An electric cylinder lifts a robot's forearm by one cross pin, and this is the pin to design. It passes through two 8 mm aluminium walls with reamed 10 mm holes; their outer faces are 78 mm apart. In the middle sits the cylinder's eye, 12 mm wide, on a lined bush of 10 mm bore.

The eye pushes with 1,120 N in the worst pose and can reach 2,650 N at the motor's limit. The forearm swings about the eye all day, so the pin must stand still in the walls and let the bush do the turning. Washers of 18 mm diameter and M6 x 10 screws with thread lock are at hand for the ends. It has to come out with hand tools from either side. Ten a year, dry, indoors.

The eye loads the pin at mid-span, far from the walls, so bending decides. Between wall centres 70 mm apart, 1,120 N gives about 18 N m, or 185 MPa in a pin of 9.95 mm. At the motor's 2,650 N it is 440 MPa. Mild steel would bend there, so the pin is 42CrMo4, turned, hardened and ground. The hard surface also suits the dry bush.

It must not turn in the walls. At 77.8 mm it is 0.2 mm shorter than the fork, so the end screws pull their washers against the walls instead of the pin's ends, and clamp it. Nothing else keeps the pin in, so the screws need their thread lock.

Each end has an M6 thread 11 mm deep. That leaves about 2 mm of wall round it, but there the bending is small. With both ends alike, the pin can be pushed out either way. Chamfers of 0.5 mm help it in.

CAD program (CadQuery, mm):

```python
"""Forearm pin."""

import math
import cadquery as cq

THREAD_PITCH = {3: 0.5, 4: 0.7, 5: 0.8, 6: 1, 8: 1.25}
LEAD_IN = 0.5
ROD_EYE_BORE, EYE_PIN_PLAY, EYE_PIN_SHORT, EYE_PIN_THREAD = 10, 0.05, 0.1, 11  # in the forearm
FOREARM_W = 78


def drill_depth(d, thread):
    return thread + 3 * THREAD_PITCH[d]


def tapped(d, thread):
    """A blind tapped hole from z = 0 down, drilled three pitches past its thread."""
    core, floor = (d - THREAD_PITCH[d]) / 2, drill_depth(d, thread)
    return (
        cq.Workplane("XZ")
        .polyline([(0, 0), (0, -floor - core / math.tan(math.radians(59))), (core, -floor), (core, -thread), (d / 2, -thread), (d / 2, 0)])
        .close()
        .revolve(360, (0, 0), (0, 1))
    )


def eye_pin(bore, span):
    """A hardened pin a little shorter than its fork, so that its end screws clamp it there and it can't turn."""
    d, half = bore - EYE_PIN_PLAY, span - EYE_PIN_SHORT
    hole = tapped(6, EYE_PIN_THREAD).translate((0, 0, half))
    return (
        cq.Workplane("XY")
        .cylinder(2 * half, d / 2)
        .edges("%CIRCLE")
        .chamfer(LEAD_IN)
        .cut(hole)
        .cut(hole.mirror("XY"))
    )


result = eye_pin(ROD_EYE_BORE, FOREARM_W / 2)
```
